A hinge pin sticks out of the side of a printed prosthetic wrist, and something has to keep it there. Please design that piece.

From the ear's outer face the pin projects 5.6 mm. It is 9 mm in diameter with two flats 5.6 mm apart. For the first 2.2 mm its round sides are reduced to 8 mm. Its end has lead-ins 1.2 mm long on the round sides. The pin turns against the ear by about 60 degrees, and your part should turn with the pin.

The ear is a flat face of about 10 mm radius round the axis. It may push outwards with 15 N. A child's sleeve will slide over the piece all day, so no corner may catch. It goes on by thumb pressure, must not come off by a pull, and a volunteer must be able to free it with fine tweezers. 200 a year.

A plain snap that opens easily also pulls off easily, so this cap has catches that tighten under load.

It is a dome, 19.6 mm across and 5.4 mm high, flush with the pin's end. It prints solid in PLA, dome up, so that the spring arms lie along the layers. Two keys bear on the pin's flats and turn the cap with it.

Two curved arms, 1.1 mm thick and about 9.5 mm long, end in lips that reach 0.35 mm behind the pin's shoulder. Spreading them over the pin strains the arms by 1.5 × 1.1 × 0.35 / 9.5² = 0.6%, which PLA springs back from.

Each lip has a sloped heel over a fixed ledge. A pull on the cap draws the heel onto the ledge, and that wedges the lip against the pin. A rib on each lip stands 0.5 mm off the pin. Tweezer tips pushed down in that gap spread both catches. Tips 1 mm thick push the lips out by 0.5 mm, which strains the arms by up to 1.5 × 1.1 × 0.5 / 9.5² = 0.9%. PLA springs back from that too.

The part in CadQuery (millimetres):

```python
"""Wrist cap. z runs outwards along the pin from the cap's underside, which lies 0.2 off the ear's outer face; the pin's flats face along y."""

from math import degrees
import cadquery as cq

SNUG = 0.2  # play on the pin's whole width, between the keys and between the catches' roots
EDGE_BREAK = 0.4
LEAD_IN = 0.4
WRIST_PIN_D = 9
WRIST_FLATS = 5.6
CAP_D, CAP_H, CAP_RIM, CAP_FACE, CAP_MOUTH, CAP_LIP = 19.6, 5.4, 1.6, 13.6, 11.4, 1
CAP_HOLLOW = (7.8, 2.6)  # radius and height of its inner wall
SPRING_R, SPRING_T, SPRING_H, SPRING_GAP = 5.7, 1.1, 2.4, 0.6
LIP_ARC, LIP_H, LIP_REACH, ROOT_ARC = (-15, 25), 1.8, 0.35, (112, 157)
WEDGE = (5, 1.4, 0.9)  # each lip's sloped heel: radius at its foot, height, gap in each layer. A pull on the cap draws it onto a ledge, which wedges it against the pin
PICK_RIB = (0.5, 3.2)  # gap to the pin, and top. Tweezer tips of 1 mm, pushed down beside the pin, spread both catches


def cap_sector(outline, arc):
    """An outline in radius and height, swept between two angles, and again on the opposite side of the cap."""
    sector = (
        cq.Workplane("XZ")
        .polyline(outline)
        .close()
        .revolve(arc[1] - arc[0], (0, 0, 0), (0, 1, 0))
        .rotate((0, 0, 0), (0, 0, 1), arc[0])
    )
    return sector.union(sector.rotate((0, 0, 0), (0, 0, 1), 180))


(hollow, wall), (foot, rise, gap), (pick, rib_top) = CAP_HOLLOW, WEDGE, PICK_RIB
r, outside, floor, sunk = WRIST_PIN_D / 2, SPRING_R + SPRING_T, CAP_H - CAP_LIP, hollow + 0.5
pilot, rib, ledge = r + SNUG / 2, r + pick, foot + gap
cap = (
    cq.Workplane("XZ")
    .moveTo(CAP_FACE / 2, CAP_H)
    .lineTo(CAP_MOUTH / 2, CAP_H)
    .lineTo(CAP_MOUTH / 2, floor)
    .lineTo(hollow, wall)
    .lineTo(hollow, 0)
    .lineTo(CAP_D / 2 - EDGE_BREAK, 0)
    .lineTo(CAP_D / 2, EDGE_BREAK)
    .lineTo(CAP_D / 2, CAP_RIM)
    .tangentArcPoint((CAP_FACE / 2, CAP_H), relative=False)
    .close()
    .revolve(360, (0, 0, 0), (0, 1, 0))
)
# keys, which bear on both flats, and the catches' roots, which centre the cap on the pin's round
keys = (
    cq.Workplane("XY")
    .circle(SPRING_R - SPRING_GAP)
    .extrude(SPRING_H)
    .cut(cq.Workplane("XY").box(CAP_D, WRIST_FLATS + SNUG, CAP_D))
    .intersect(cq.Workplane("XY").box(WRIST_FLATS + 1, CAP_D, CAP_D))
)
roots = cap_sector([(pilot + LEAD_IN, 0), (sunk, 0), (sunk, wall), (outside, rib_top + LEAD_IN), (pilot, rib_top + LEAD_IN), (pilot, LEAD_IN)], ROOT_ARC)
# spring arms, their lips with heel and rib, and the ledges under the heels
arms = cap_sector([(SPRING_R, 0), (outside, 0), (outside, SPRING_H), (SPRING_R, SPRING_H)], (LIP_ARC[1], ROOT_ARC[0]))
lips = cap_sector([(r - LIP_REACH, 0), (foot, 0), (outside, rise), (outside, SPRING_H), (rib + 1.1, rib_top), (rib + LEAD_IN, rib_top), (rib, rib_top - 2 * LEAD_IN), (rib, LIP_H), (r - LIP_REACH, LIP_H)], LIP_ARC)
ledges = cap_sector([(ledge, 0), (sunk, 0), (sunk, rise * (sunk - ledge) / (outside - foot))], (ROOT_ARC[1] - 180, LIP_ARC[1] - degrees(SPRING_GAP / ledge)))

result = cap.union(keys).union(roots).union(arms).union(lips).union(ledges)
```
